A robot's wrist uses two of these links, one turned end for end, so 40 are needed a year. Each joins two actuators: the first axis runs along the link, and the second crosses it at right angles 104 mm on, with that joint's middle plane containing the first axis. Into the link from each middle plane, the actuator's case is 58 mm across, stops at 1.5 mm, has four M3 threads at 5.5 mm, at 45 degrees to the link's main planes, and takes up to 36 mm with its plugs; a cover band sits on a 63.5 mm diameter out to 10 mm. The link bears 11 N m of bending and 17 N m of peak torque, passes a flat cable inside, and must shed rain and not catch on things.

The second joint's middle plane holds the first axis, so the link has to lie beside that axis at its far end. I give it a round mouth at one end, a neck that leans to one side, and a round head that opens back towards the axis. Two such links then meet face to face with their outer ends in line.

That curved hollow shape is a casting: A356 in sand, round a core. Printed nylon would be far less stiff this near the hand.

The wall is 3.3 mm. The neck is about 38 × 29 mm outside, and about 44 × 22 mm just before the head, which keeps the stress to about 12 MPa, even when 17 N m bends the link across those 22 mm (section modulus about 1,450 mm³), and leaves room for the cable. The head is 41 mm deep, for the 36 mm of actuator and plugs.

Both collars are bored to 58.05 mm after casting, square to each other, and drilled for four countersunk M3 screws each. They are alike, so either end takes either half of an actuator.

The model, in CadQuery:

```python
"""Wrist link."""

import math
import cadquery as cq

WRIST_L = 104
LINK_WALL = 3.3
SEAT_PLAY = 0.05
SEAT_STOP = 1.5
BAND = 10
WRIST_ROWS = [
    (32.5, 10, -32.5, 10, 32.5, 2), (31.5, 17, -32, 17, 31.5, 2), (28.5, 26, -31, 26, 29, 2), (22, 37, -31, 37, 25, 2), (7, 48, -32, 48, 21, 2),
    (-6, 57, -35, 58, 19, 2), (-12, 64, -38, 72, 22, 2.1), (-14.5, 67.5, -41, 90, 26.5, 2.4), (-14, 69.7, -41, 110, 30.5, 2.6),
    (-13.2, 70.8, -37, 125, 32, 2.5), (-12.2, 71.3, -28, 134.5, 32.5, 2.2), (-11.1, 71.5, -18, 136.5, 32.5, 2.1), (-10, 71.5, -10, 136.5, 32.5, 2)]
SMALL_D, SMALL_COLLAR, SMALL_RADIAL = 58, 63.5, 4
RADIAL_Z = 5.5
SCREW_D, CLEARANCE = 3, 3.4
SUNK_HEAD, SINK = 2.24, 0.2  # ISO 10642 heads, seated so far under the face


def even(rows, count):
    """Rows at even steps, on curves that pass through the given ones and never overshoot them."""
    steps = [max(math.dist(a[:2], b[:2]), math.dist(a[2:4], b[2:4])) ** 0.7 for a, b in zip(rows, rows[1:])]
    rates = [[(v - u) / h for u, v in zip(a, b)] for a, b, h in zip(rows, rows[1:], steps)]
    slopes = [rates[0], *([2 * p * q / (p + q) if p * q > 0 else 0 for p, q in zip(a, b)] for a, b in zip(rates, rates[1:])), rates[-1]]
    out, run = [], [0]
    for h in steps:
        run.append(run[-1] + h)
    for s in (i * run[-1] / (count - 1) for i in range(count)):
        k = min(sum(start <= s for start in run), len(steps)) - 1
        t, h = (s - run[k]) / steps[k], steps[k]
        out.append([(1 + 2 * t) * (1 - t) ** 2 * a + t * (1 - t) ** 2 * h * p + t * t * (3 - 2 * t) * b + t * t * (t - 1) * h * q
                    for a, b, p, q in zip(rows[k], rows[k + 1], slopes[k], slopes[k + 1])])
    return out


def oval(row):
    """24 points round a section, which reaches half to each side along x. Fullness 2 is an ellipse."""
    a, b, (half, fullness) = cq.Vector(0, *row[:2]), cq.Vector(0, *row[2:4]), row[4:]
    turns = [(math.cos(step * math.pi / 12), math.sin(step * math.pi / 12)) for step in range(24)]
    return [(a + b) * 0.5 + ((a - b) * (0.5 * c) + cq.Vector(half * s, 0, 0)) * (abs(c) ** fullness + abs(s) ** fullness) ** (-1 / fullness)
            for c, s in turns]


def way(points, i):
    return (points[(i + 1) % 24] - points[i - 1]) * 0.5


def sections(rows, wall=0):
    """The sections of a link's skin, or of the room that a wall leaves inside it."""
    ovals, wires = [oval(row) for row in even(rows, round(2.3 * len(rows)))], []
    for k, points in enumerate(ovals):
        before, after = ovals[max(k - 1, 0)], ovals[min(k + 1, len(ovals) - 1)]
        inward = [way(points, 0).cross(way(points, 6)).cross(way(points, i)).normalized() for i in range(24)]
        lean = [abs(way(points, i).cross(after[i] - before[i]).normalized().dot(inward[i])) for i in range(24)]
        points = [point + n * (wall / max(share, 0.35)) for point, n, share in zip(points, inward, lean)]
        wires.append(cq.Wire.assembleEdges([
            cq.Edge.makeSpline(
                [points[i % 24] for i in range(q, q + 7)],
                tangents=[way(points, q), way(points, (q + 6) % 24)],
                parameters=list(range(7)),
                scale=False,
            )
            for q in range(0, 24, 6)
        ]))
    return wires


def collar():
    """The ring that an actuator sits in, with its sunk radial screw holes. z runs into the link."""
    r, bore = SMALL_COLLAR / 2, (SMALL_D + SEAT_PLAY) / 2
    ring = (
        cq.Workplane("XZ")
        .polyline([(bore + 0.3, SEAT_STOP), (r, SEAT_STOP), (r, BAND), (bore, BAND), (bore, SEAT_STOP + 0.3)])
        .close()
        .revolve(360, (0, 0), (0, 1))
    )
    depth = (SMALL_COLLAR - SMALL_D) / 2
    hole_r, sink_r = CLEARANCE / 2, SUNK_HEAD * SCREW_D / 2 + SINK
    hole = (
        cq.Workplane("XZ", origin=(r, 0, RADIAL_Z))
        .polyline([(0.1, 0), (0.1, sink_r + 0.1), (hole_r - sink_r, hole_r), (-depth - 0.5, hole_r), (-depth - 0.5, 0)])
        .close()
        .revolve(360, (0, 0), (1, 0))
    )
    for k in range(SMALL_RADIAL):
        ring = ring.cut(hole.rotate((0, 0, 0), (0, 0, 1), 90 + 360 * (k + 0.5) / SMALL_RADIAL))
    return ring


skin = cq.Workplane(obj=cq.Solid.makeLoft(sections(WRIST_ROWS)))
room = cq.Workplane(obj=cq.Solid.makeLoft(sections(WRIST_ROWS, LINK_WALL)))

result = (
    skin.cut(room)
    .union(collar())
    .union(collar().rotate((0, 0, 0), (1, 0, 0), 90).translate((0, 0, WRIST_L)))
)
```
